- Closes a three-cornered bay from below, in the welded aluminium shell of a shaking table. Each table has two such bays, mirror images.
- Datum: axis of the inner tube at the deck's underside; y toward the outer wall.
- Inner tube 170 diameter at (0, 0). Rim posts 110 diameter at (-25, 431.3) and (765, 431.3).
- Upright plates between them: two ribs 20 thick from the tube to the posts, and a wall 15 thick between the posts.
- The ribs are cut for an underside 296.5 below the deck at the tube's axis, and 96.5 at the wall's line.
- No leg pulls here; the plate shakes with the table up to 100 Hz and must not drum.
- Trapped air and moisture need a way out.
- 40 a year.

Drumming sets the thickness. A clamped disc of 800 mm would hold the whole plate; in 8 mm aluminium it rings at about 125 Hz. This smaller shape rings higher, so it stays above the 100 Hz of shaking without stiffeners. It is 6061-T6, laser-cut and welded into the shell.

The plate slopes at 25°. It stays flat, so turning it over makes it fit the mirrored bay, and one drawing does for both.

Its edges are cut square. On a slope such an edge would foul the upright plates with one corner, so each edge stands back by what its own slope needs. For the same reason the notches round the tube and posts are ellipses, with about 0.3 mm of gap added. The blank is about 720 x 410 mm.

A 12 mm hole near the low corner, beside the tube, vents and drains the bay.

CAD program (FreeCAD, mm):

```python
"""Side skin, drawn flat and not in the brief's datum: x runs uphill to the outer wall, y against the brief's x, and z up, square to the plate.
The origin lies at mid-thickness, square above the point where the underside's plane meets the inner tube's axis."""

import math
import FreeCAD as App
import Part
from FreeCAD import Vector

POST_D = 110
KEEL_D = 170
KEEL_R = 420
RIM_X, RIM_Y, SIDE_POST_X = 975, 795, -185
WALL_T = 15
RIB_T = 20
SKIN_T = 8
VENT_D = 12
SKIN_LOW, SKIN_HIGH = 973, 1173  # undersides
SKIN_VENT = (95, -75)
NOTCH_GAP = 0.3  # between a skin and a post
Z = Vector(0, 0, 1)

KEEL_ANGLE = math.radians(-120)
NODES = {"side keel": (Vector(KEEL_R * math.cos(KEEL_ANGLE), KEEL_R * math.sin(KEEL_ANGLE), 0), KEEL_D),
         "side post": (Vector(SIDE_POST_X, -RIM_Y, 0), POST_D),
         "far corner": (Vector(-RIM_X, -RIM_Y, 0), POST_D)}  # place, diameter
webs = (RIB_T, WALL_T, RIB_T)  # the thickness of what each edge meets

plan = [place for place, diameter in NODES.values()]
slope = math.atan2(SKIN_HIGH - SKIN_LOW, plan[0].y - plan[1].y)
lean = math.sin(slope) * SKIN_T / 2
origin = plan[0] + Vector(0, lean, 0)


def flat(point, z):
    """A point of the plan, laid out on the sloping plate."""
    return Vector((origin.y - point.y) / math.cos(slope), point.x - origin.x, z)


# The plate's edges stay clear of the upright webs through its whole thickness
along = [(plan[(k + 1) % 3] - plan[k]).normalize() for k in range(3)]
fences = [web / 2 + lean * abs(edge.x) for web, edge in zip(webs, along)]
corners = []
for k in range(3):
    onward, back = along[k], along[k - 1] * -1
    shift = (back * fences[k] + onward * fences[k - 1]) * (1 / onward.cross(back).Length)
    corners.append(flat(plan[k] + shift, -SKIN_T / 2))

blank = Part.Face(Part.makePolygon(corners + [corners[0]]))
plate = blank.extrude(Z * SKIN_T)

cutters = [Part.makeCylinder(VENT_D / 2, 2 * SKIN_T, Vector(*SKIN_VENT, -SKIN_T))]
for place, diameter in NODES.values():
    radius = diameter / 2 + NOTCH_GAP + lean / 4
    notch = Part.Ellipse(flat(place, -SKIN_T), (radius + lean) / math.cos(slope), radius)
    cutters.append(Part.Face(Part.Wire(notch.toShape())).extrude(Z * 2 * SKIN_T))

result = plate.cut(cutters)
Part.show(result)
```
